Inside a robot's base, a shelf carries two circuit boards and ties the tops of four suspension posts together. Datum: plan centre of the base; x rearward, y right, mm.
- Posts: M6 studs at (−55/35, ±76). Around each, a spring pushes up on the shelf with up to 41 N. At the end of the wheels' upward travel their stops push up there too: with the full robot's 59 kg on its two drive wheels, spring and stop together give up to 145 N at each post, before any shock.
- Two legs, M5, at (216, −37) and (216, 67), as tall as the posts.
- Computer, 72 × 100: M3 points 62 × 90 apart about (−20, 0).
- Power board, 120 × 120: M3 points 110 × 110 apart about (176, 15).
- Both boards stand 10 above the tops of the posts.
- Leads with their plugs come up from below between the boards.
- A rigid 12 drain pipe passes upright at (175, −72) and must not touch.
- Dry indoor air, hidden from view. 500 a year.

All six supports are at one height, so the shelf can stay flat: laser-cut S235, 3 mm thick, zinc plated. With no bend, the post holes keep the laser's spacing; at 6.6 mm they leave the M6 studs 0.3 mm all round.

The springs push up right beside the studs, where the nuts hold the shelf down. Their 41 N each hardly bends it. Nor does the 145 N at the stops: even if it all acted 14 mm from the stud's centre, 9 mm outside the nut's edge, the 31 mm of plate round that edge would see 6 × 145 × 9 / (31 × 3²) = 28 MPa. S235 yields at 235 MPa, which leaves a factor of 8 for shocks. The two legs carry the rear end, which would otherwise overhang the posts by 202 mm.

The plate reaches from x −70 to 237 and is 184 mm wide, which leaves 16 mm from post centre to side edge. Behind x 70 its left edge steps in to y −62, so the drain pipe passes with 4 mm to spare.

A slot of 34 × 110 mm between the boards lets the leads up with their plugs on. Eight 4.2 mm holes take pressed-in standoffs. There is also an 80 × 80 mm opening under the power board and a shallow notch in the front edge.

The part in OpenSCAD (millimetres):

```openscad
/* Shelf. */

$fn = 96;

CLEARANCE_5 = 5.5;
CLEARANCE_6 = 6.6;
STANDOFF_D = 4.2;
WHEEL_X = -10;
SHELF_X = [-70, 237];
SHELF_W = 184;
SHELF_T = 3;
CABLE_SLOT = [34, 110];
CABLE_SLOT_X = 41;
SHELF_STEP = [70, -62];
SHELF_NOTCH = [8, 110];
COMPUTER_HOLES = [62, 90];
COMPUTER_X = -20;
POWER_HOLES = [110, 110];
POWER_AT = [176, 15];
POST_X = 45;
POST_Y = 76;

function corners(size, at = [0, 0]) =
    [for (i = [-1, 1], j = [-1, 1]) at + [i * size[0] / 2, j * size[1] / 2]];

POSTS = corners([2 * POST_X, 2 * POST_Y], [WHEEL_X, 0]);
SHELF_STANDOFFS = concat(corners(COMPUTER_HOLES, [COMPUTER_X, 0]), corners(POWER_HOLES, POWER_AT));
SHELF_LEGS = [for (y = [-52, 52]) POWER_AT + [40, y]];

module holes(d, places) {
    for (p = places) translate(p) circle(d = d);
}

// A rounded rectangle.
module pad(size, r, at = [0, 0]) {
    translate(at) offset(r = r) square(size - [2 * r, 2 * r], center = true);
}

// The arc that rounds corner p, between its neighbours a and b.
function arc(a, p, b, r) =
    let (
        u = (a - p) / norm(a - p),
        v = (b - p) / norm(b - p),
        half = acos(u * v) / 2,
        c = p + (u + v) / norm(u + v) * r / sin(half),
        from = p + u * r / tan(half) - c,
        start = atan2(from[1], from[0]),
        sweep = sign(cross(v, u)) * (180 - 2 * half),
        steps = ceil($fn / 4)
    )
    [for (i = [0:steps]) c + r * [cos(start + sweep * i / steps), sin(start + sweep * i / steps)]];

// A polygon; the third number rounds that corner.
module outline(points) {
    n = len(points);
    function xy(i) = [points[i % n][0], points[i % n][1]];
    polygon([for (i = [0:n - 1]) each arc(xy(i + n - 1), xy(i), xy(i + 1), points[i][2])]);
}

front = SHELF_X[0];
rear = SHELF_X[1];
y = SHELF_W / 2;
step_x = SHELF_STEP[0];
step_y = SHELF_STEP[1];
notch = SHELF_NOTCH[0];
wide = SHELF_NOTCH[1];

edge = [
    [front, -y, 8], [step_x, -y, 8], [step_x, step_y, 8],
    [rear, step_y, 4], [rear, y, 4], [front, y, 8],
    [front, wide / 2, 3], [front + notch, wide / 2, 3],
    [front + notch, -wide / 2, 3], [front, -wide / 2, 3]
];

linear_extrude(SHELF_T)
    difference() {
        outline(edge);
        holes(CLEARANCE_6, POSTS);
        holes(CLEARANCE_5, SHELF_LEGS);
        holes(STANDOFF_D, SHELF_STANDOFFS);
        pad(POWER_HOLES - [30, 30], 10, POWER_AT);
        pad(CABLE_SLOT, 8, [CABLE_SLOT_X, 0]);
    }
```
